Inside each leg of our platform a ball nut drives a hollow rod along a tube. You are designing the link between nut and rod, which also guides the rod's lower end.

Datum: the face under the nut's flange, Z up. The nut's 63 mm body stands up from its flange into the rod. The flange is 92.9 mm across and 14 thick, with eight M8 screws from above on a 78 mm circle, at 45°, 75°, 105°, 135° and opposite. Its grease nipple points outward at 0°, Z 7; the gun's coupler is 15.5 mm wide.

The rod ends in a 120 mm flange with a 92.9 mm pilot, 3 mm high, and twelve M6 threads on a 106 mm circle, 12° to each side of 30°, 90° and so on. The tube's bore is 124 mm; a bought guide ring, 15 × 1.5 mm, runs in it. A crushable stop ring, 110 × 50 mm, is glued on below, round the 40 mm screw.

The force is 51 kN both ways. Air must pass as the rod moves at 2.2 m/s. Thirty a year.

The link is a cup round the nut's flange, turned from 7075-T6 because its M8 threads carry the leg's whole push: 51 kN is 6.4 kN a screw. The floor under the nut is 14 mm thick for them. A pull goes to the rod through twelve M6 screws from below, at 4.3 kN each.

The outside is 122.4 mm, so only the guide ring touches the tube. The length of 52 mm stacks what must fit: the floor, a 20 mm hole on the nipple's axis that ends 31 mm from the bottom, and the ring's groove from 33 to 48.2 mm. The 93 mm bore holds the nut's flange and takes the rod's pilot at its top. Groove and nut seat are cut in one chucking, so the ring runs true to the screw.

Six flutes down the outside cut 4.8 mm deeper than the ring's seat, so air passes under the ring. An 8 mm hole from each leads air into the rod. The M6 screws stand in pairs beside the flutes.

CAD program (build123d, mm):

```python
"""Nut carrier. A cup round the nut's flange, and the rod's piston. Its underside is z = 0, 14 below the face under the nut's flange."""

from math import cos, hypot, radians, sin, tan
from build123d import *

STROKE = 500  # each way from mid
SIDES = (1, -1)
BREAK = 1  # lead-in chamfers
CLEAR = {4: 4.5, 5: 5.5, 6: 6.6, 8: 9, 10: 11, 12: 13.5}
SINK = {6: 11, 8: 15, 10: 18, 12: 20}
THRUST_TOP = 336
CAP_H = 16
SHIM_T = 1
CAP_Z = THRUST_TOP + SHIM_T
CAP_TOP = CAP_Z + CAP_H
TUBE_BORE = 124
GUN_ROOM = 20
LOWER_BUFFER = (110, 50, 20)
LOWER_CRUSH = (110, 50, 140)
PAN_FLOOR = 3
NUT_FLANGE = 93
NUT_FLANGE_T = 14
NUT_PCD = 78
NUT_ANGLES = [half + angle for half in (0, 180) for angle in (45, 75, 105, 135)]
CARRIER_Z = CAP_TOP + PAN_FLOOR + LOWER_BUFFER[2] + LOWER_CRUSH[2] + STROKE
CARRIER_D, CARRIER_L, CARRIER_FLOOR, CARRIER_HOLE, CARRIER_SINK = 122.4, 52, 14, 48, 6.5
NUT_Z = CARRIER_Z + CARRIER_FLOOR
NIPPLE_Z = NUT_Z + NUT_FLANGE_T / 2
GLIDE_W, GLIDE_T, GLIDE_PLAY, GLIDE_Z = 15, 1.5, 0.4, 33  # the guide ring on the carrier
GLIDE_SEAT = TUBE_BORE - GLIDE_PLAY - 2 * GLIDE_T
FLUTES, FLUTE_D, VENT_D = (128, 6, 30), 17, 8  # air passes under the guide ring, and into the rod
FERRULE_PCD = 106
FERRULE_PAIR = 12


def corners_cut(points):
    """A turned outline (diameter, z), with a chamfer at each point that has a third number."""
    out = []
    for k, (d, z, *cut) in enumerate(points):
        for near in (points[k - 1], points[(k + 1) % len(points)]) if cut else ():
            dr, dz = (near[0] - d) / 2, near[1] - z
            out.append((d + 2 * dr * cut[0] / hypot(dr, dz), z + dz * cut[0] / hypot(dr, dz)))
        out += [] if cut else [(d, z)]
    return out


def section(points):
    """Half the section of a turned piece, to revolve about Z."""
    with BuildSketch(Plane.XZ) as half:
        Polygon(*[(d / 2, z) for d, z in corners_cut(points)], align=None)
    return half.sketch


def turned(points):
    with BuildPart() as part:
        revolve(section(points), Axis.Z)
    return part.part


def drilled(d, depth):
    """Half the section of a blind hole from z = 0 downward, with the drill's point."""
    return [(0, 0), (d, 0), (d, -depth), (0, -depth - d / 2 / tan(radians(59)))]


def radial(angle, r, z):
    """A place on a round piece, with its Z pointing outward."""
    return Rot(0, 0, angle) * Pos(r, 0, z) * Rot(0, 90, 0)


def turn(point, angle):
    c, s = cos(radians(angle)), sin(radians(angle))
    return (point[0] * c - point[1] * s, point[0] * s + point[1] * c)


def round_about(circle, count, first):
    return [turn((circle / 2, 0), first + 360 * k / count) for k in range(count)]


FLIP = Rot(180, 0, 0)
NUT_BOLTS = [turn((NUT_PCD / 2, 0), angle) for angle in NUT_ANGLES]
FLUTE_ANGLES = [FLUTES[2] + 360 * k / FLUTES[1] for k in range(FLUTES[1])]
FERRULE_BOLTS = [turn((FERRULE_PCD / 2, 0), angle + side * FERRULE_PAIR) for angle in FLUTE_ANGLES for side in SIDES]
GLIDE_GROOVE = (GLIDE_Z, GLIDE_Z + GLIDE_W + 0.2)
CARRIER_TURNED = [(CARRIER_HOLE, 0, 0.5), (CARRIER_D, 0, BREAK), (CARRIER_D, GLIDE_GROOVE[0]), (GLIDE_SEAT, GLIDE_GROOVE[0]), (GLIDE_SEAT, GLIDE_GROOVE[1]), (CARRIER_D, GLIDE_GROOVE[1]),
                  (CARRIER_D, CARRIER_L, BREAK), (NUT_FLANGE, CARRIER_L, 0.5), (NUT_FLANGE, CARRIER_FLOOR), (CARRIER_HOLE, CARRIER_FLOOR, 0.5)]
CARRIER_PORTS = [(0, NIPPLE_Z - CARRIER_Z, GUN_ROOM), *[(angle, GLIDE_Z + GLIDE_W / 2, VENT_D) for angle in FLUTE_ANGLES]]  # the first is on the axis of the nut's nipple
CARRIER_PORT_L = (CARRIER_D - NUT_FLANGE) / 2 + 1.5
CARRIER_DRILLINGS = {d: turned(drilled(d, CARRIER_PORT_L)) for d in (GUN_ROOM, VENT_D)}

with BuildPart() as part:
    revolve(section(CARRIER_TURNED), Axis.Z)
    with Locations(*NUT_BOLTS):
        Hole(8 / 2)
    with Locations(*[Pos(*spot) * FLIP for spot in FERRULE_BOLTS]):
        CounterBoreHole(CLEAR[6] / 2, SINK[6] / 2, CARRIER_SINK)
    with Locations(*round_about(*FLUTES)):
        Hole(FLUTE_D / 2)
    for angle, z, d in CARRIER_PORTS:
        with Locations(radial(angle, CARRIER_D / 2, z)):
            add(CARRIER_DRILLINGS[d], mode=Mode.SUBTRACT)

result = part.part
```
